Undriven wheel for a cart on greenhouse heating pipes, 300 a year.

The pipes are 50 mm in diameter at 550 centres. The axle's centre runs 30 above the pipe tops. Measured from the cart's centre line, a 25 mm sleeve on the axle ends at 248 and the 20 mm axle ends at 308. The axle has a 6 mm key, 50 long, centred at 277, whose top stands 12.5 from the axis. An M8 thread in its end takes a button-head screw with a 30 mm washer, together 5.9 high; neither should catch on plants.

The wheel must keep the cart on the pipes with about 8 of play each way. It joins the row over a bend that links the two pipes on the inside, and at that moment its tread is only 10 above the pipes. It carries 570 N, must not wobble on the axle, and lives in wet spray.

The bend decides the side of the flange. A flange of 88 on a tread of 60 hangs 14 below the tread, more than the 10 of lift, so on the inner side it would strike the bend. It goes on the outside, where it leaves about 8 of play to the round pipe.

The wheel is turned from C45 bar, which needs no casting tool, with tread and bore cut in the same chucking so that they run true. A 55 long tread covers the whole side play.

Two M8 set screws press on the key and stop any rocking. They enter through the tread at 10 and 45 from the inner face. The pipe only touches from about 19 to 35, so it never runs over the holes. A recess of 32, 6 deep, sinks the end washer. Zinc plating with a yellow passivation resists the spray.

The model, in build123d:

```python
"""Rail wheel. z runs outwards along the axle from the inner face, which stands 248 from the cart's centre line."""

from build123d import *

X = Vector(1, 0, 0)
Z = Vector(0, 0, 1)
ON = (Align.CENTER, Align.CENTER, Align.MIN)
CUT = Mode.SUBTRACT
KEY_W = 6
KEYWAY_TOP = 12.8
SHAFT_D = 20
TREAD_D, TREAD_L, FLANGE_D, FLANGE_AT, WHEEL_L = 60, 55, 88, 57, 66  # the flanges leave 8 of play a side
WHEEL_SCREWS = (10, 45)
WHEEL_RECESS = 6
WHEEL_RECESS_D = 32


def at(origin, z=Z, x=None):
    """A place, by its origin and the ways in which the piece's z and x point."""
    return Location(Plane(origin, x_dir=x, z_dir=z))


def half_section(*corners):
    """Half the section of a round piece, as (radius, height) corners."""
    with BuildSketch(Plane.XZ) as section:
        with BuildLine():
            Polyline(*corners, close=True)
        make_face()
    return section.sketch


def keyway():
    with BuildSketch() as section:
        Rectangle(KEYWAY_TOP, KEY_W, align=(Align.MIN, Align.CENTER))
    return section.sketch


FLANGE_PROFILE = [(FLANGE_D / 2 - 1.5, FLANGE_AT), (FLANGE_D / 2, FLANGE_AT + 2), (FLANGE_D / 2, WHEEL_L - 2), (FLANGE_D / 2 - 2, WHEEL_L)]
RECESS_PROFILE = [(WHEEL_RECESS_D / 2 + 0.5, WHEEL_L), (WHEEL_RECESS_D / 2, WHEEL_L - 0.5), (WHEEL_RECESS_D / 2, WHEEL_L - WHEEL_RECESS)]
TREAD_PROFILE = [(TREAD_D / 2 - 1.5, 0), (TREAD_D / 2, 1.5), (TREAD_D / 2, TREAD_L)]
profile = TREAD_PROFILE
screws = WHEEL_SCREWS

bore, floor = SHAFT_D / 2, WHEEL_L - WHEEL_RECESS
with BuildPart() as wheel:
    revolve(half_section((bore + 1, 0), *profile, *FLANGE_PROFILE, *RECESS_PROFILE, (bore, floor), (bore, 1)), Axis.Z)
    extrude(keyway(), amount=WHEEL_L, mode=CUT)
    with Locations(*[at((0, 0, z), X) for z in screws]):
        Cylinder(8 / 2, TREAD_D, align=ON, mode=CUT)

result = wheel.part
```
